An exhaust silencer is bolted to a vacuum pump at one end. Its other end needs a support from the pump's leg that doesn't force it out of line.

- Datum: the nominal axis of an M8 stud that projects from the silencer's end, and the leg's machined face, square to it.
- Two M6 threads, 15 mm deep, lie in that face at 83 and 107 mm from the stud, on one horizontal line.
- The stud may sit up to 2 mm off in any direction. It reaches 16 mm past the leg's face; the silencer ends 14 mm before it.
- Carry 8 N of weight.
- When hot, the silencer grows 0.12 mm more than the pump along the stud's axis. Allow this without straining its bolted end.
- Up to 100 °C.
- 1,500 a year.

The weight acts in one direction and the heat growth in another, and a flat strip set on edge suits both. It is laser-cut from 4 mm sheet in 304, 24 mm high and 128 mm long, and needs no bend because the leg's face and the stud are square to each other.

Upright, the strip is stiff: 8 N x 83 mm / 376 mm³ = 1.8 MPa at the first screw hole. Along the stud it is only 4 mm thick and (24 / 4)² = 36 times softer, so it bends with the 0.12 mm of growth.

The eye is 12 mm wide round the 8 mm stud, which takes up the 2 mm of error all round. Large washers and a nut on each side then clamp the stud wherever it lies. Outside the leg's face, arm, 3 mm washer and 6.8 mm nut need 13.8 mm of the stud's 16 mm.

Two 6.6 mm holes take the M6 screws, and two screws keep the arm from turning.

CAD program (OpenSCAD, mm):

```openscad
// Silencer arm. Hangs the silencer's far end on the pump's leg, wherever its bolted end has put it. Origin: in its eye, on the face away from the leg; the leg's face is at z = ARM_T, x runs toward the screws and y up.

$fn = 96;

CLEAR_6 = 6.6;  // clearance hole, M6
SILENCER_Y = -130;
ARM_W = 24;
ARM_T = 4;
ARM_EYE = 12;
ARM_SCREWS = [-47, -23];  // places across the pump, from the same zero as SILENCER_Y
ARM_R = 5;  // corners
eps = 0.01;

screws = [for (y = ARM_SCREWS) y - SILENCER_Y];

// A pad between limits, its corners rounded about z.
module block(xs, ys, zs, r) {
    translate([xs[0], ys[0], zs[0]])
        linear_extrude(zs[1] - zs[0])
            offset(r) offset(delta = -r)
                square([xs[1] - xs[0], ys[1] - ys[0]]);
}

// A hole through the plate, along z.
module drill(d, depth) {
    translate([0, 0, -eps])
        cylinder(d = d, h = depth + 2 * eps);
}

difference() {
    block([-ARM_W / 2, screws[1] + 9], [-ARM_W / 2, ARM_W / 2], [0, ARM_T], ARM_R);
    drill(ARM_EYE, ARM_T);
    for (x = screws)
        translate([x, 0, 0])
            drill(CLEAR_6, ARM_T);
}
```
